A small motor tilts a drum that holds a robot's zoom and thermal cameras. The cameras sit forward of the tilt axis, so the drum is nose-heavy and wastes the motor's torque. A weight is to balance it.

- The weight's centre will lie 45.3 mm behind the axis and 9 mm below it.
- About 0.063 N m has to be cancelled, to within a tenth.
- Between the zoom camera's back and the drum's wall there is room for a body 21.5 mm across and 50.5 mm long, parallel to the axis.
- At one end is a flat seat on the cast aluminium drum: a 4 mm thick boss with a 4.5 mm hole, reached from outside.
- It must not work loose on rough ground or corrode in damp air.
- 100 a year.

The centre lies 46.2 mm from the axis, so 0.063 N m needs 0.063 / (9.81 × 0.0462) = 0.139 kg. The room is small, and density decides the material.

A brass rod of 20.6 × 50 mm weighs about 140 g and clears camera and wall by roughly half a millimetre. The same rod in steel would be about 10 g lighter and would need plating. Aluminium would give only a third of the mass.

C360 brass cuts freely and needs no finish. But the drum's aluminium corrodes where it touches brass in damp air, so the boss's seat is painted before the weight goes on. The bar's own surface stays as it is; only the ends are turned, with 0.5 mm chamfers. One end has an M4 thread, 10 mm deep, so a single screw through the boss pulls the weight flat against its seat. Nothing in that joint keeps the screw from shaking loose, so it goes in with medium-strength threadlocker.

CAD program (FreeCAD, mm):

```python
"""Counterweight. The origin is the middle of its threaded end, which lies on the seat; z runs along the weight, parallel to the tilt axis."""

import math
import FreeCAD as App
import Part
from FreeCAD import Vector

DRUM_WEIGHT = (20.6, 50)
PITCH = {4: 0.7}
CORE = {4: 3.3}
POINT = math.tan(math.radians(31)) / 2  # height of a 118 degree drill's point, by its diameter


def tapped(at, size, depth):
    """A blind thread, drilled three pitches deeper."""
    core = CORE[size]
    drilled = depth + round(3 * PITCH[size] + 0.5)
    return [
        Part.makeCylinder(size / 2, depth, at),
        Part.makeCylinder(core / 2, drilled - depth, at + Vector(0, 0, depth)),
        Part.makeCone(core / 2, 0, core * POINT, at + Vector(0, 0, drilled)),
    ]


def turned(diameter, length, chamfer=0.5):
    """A piece of revolution about z, with its exposed corners chamfered."""
    piece = Part.makeCylinder(diameter / 2, length)
    corners = [e for e in piece.Edges if isinstance(e.Curve, Part.Circle)]
    return piece.makeChamfer(chamfer, corners)


result = turned(*DRUM_WEIGHT).cut(tapped(Vector(0, 0, 0), 4, 10))
Part.show(result)
```
